- Moving plate of a spring-applied brake in a robot joint. Springs push it onto a friction disc; a magnet pulls it back 0.2 mm.
- Datum: the magnet's pole face. Inner pole Ø35.4 to 41.2, outer pole Ø49.2 to 58.8 with ten springs on Ø54, 143 N together.
- To release, it must carry 0.39 mWb from one pole to the other.
- Disc: Ø64, rubbing at a mean radius of 29 mm. The rim's step leaves 2.1 mm between pole face and disc, gap included.
- It may slide but not turn. The surrounding rim has a 65.2 bore and three slots 4.15 wide, out to radius 36.5, at 95° and every 120°.
- A Ø34.6 hub spins in its middle.
- Brake torque on this plate: 1.7 N m. Up to 100 °C, dry.
- Yearly quantity: 1,500.

Flux sets the thickness. It crosses from inner to outer pole through the plate, and the narrowest section is at Ø41.2: π × 41.2 × 1.9 = 246 mm². With 0.39 mWb that is 1.6 T, about as much as mild steel carries before it saturates. So I use the whole 1.9 mm that the step allows beside the 0.2 gap.

The outline is a Ø64 ring with a 35.4 bore, matching the disc outside and the inner pole inside. Three tabs, 4 wide, reach to radius 34.2 and slide in the rim's slots with 0.15 of play. Each takes 1.7/(3 × 0.0334) = 17 N, which is nothing for 2.5 mm² of contact.

A laser cuts the outline from S235 sheet, tabs included. Both faces are then ground, because thickness errors go straight into the 0.2 gap, and the plate is nickel-plated against rust.

CAD program (CadQuery, mm):

```python
"""Armature. z = 0 is its face toward the magnet, 0.2 off the pole face while the brake holds; +z points to the friction disc."""

import cadquery as cq

EDGE = 0.3


def evenly(count, start=0):
    return [start + k * 360 / count for k in range(count)]


BRAKE_BORE = 35.4
ARMATURE_T = 1.9
DISC_D = 64
TAB_ANGLES = evenly(3, 95)
TAB_W = 4
TAB_TO = 34.2


tabs = (
    cq.Workplane("XY")
    .polarArray(TAB_TO - TAB_W / 2, TAB_ANGLES[0], 360, len(TAB_ANGLES))
    .rect(TAB_W, TAB_W)
    .extrude(ARMATURE_T)
    .edges("|Z")
    .fillet(EDGE)
)

armature = (
    cq.Workplane("XY")
    .circle(DISC_D / 2)
    .circle(BRAKE_BORE / 2)
    .extrude(ARMATURE_T)
    .union(tabs)
)

result = armature
```
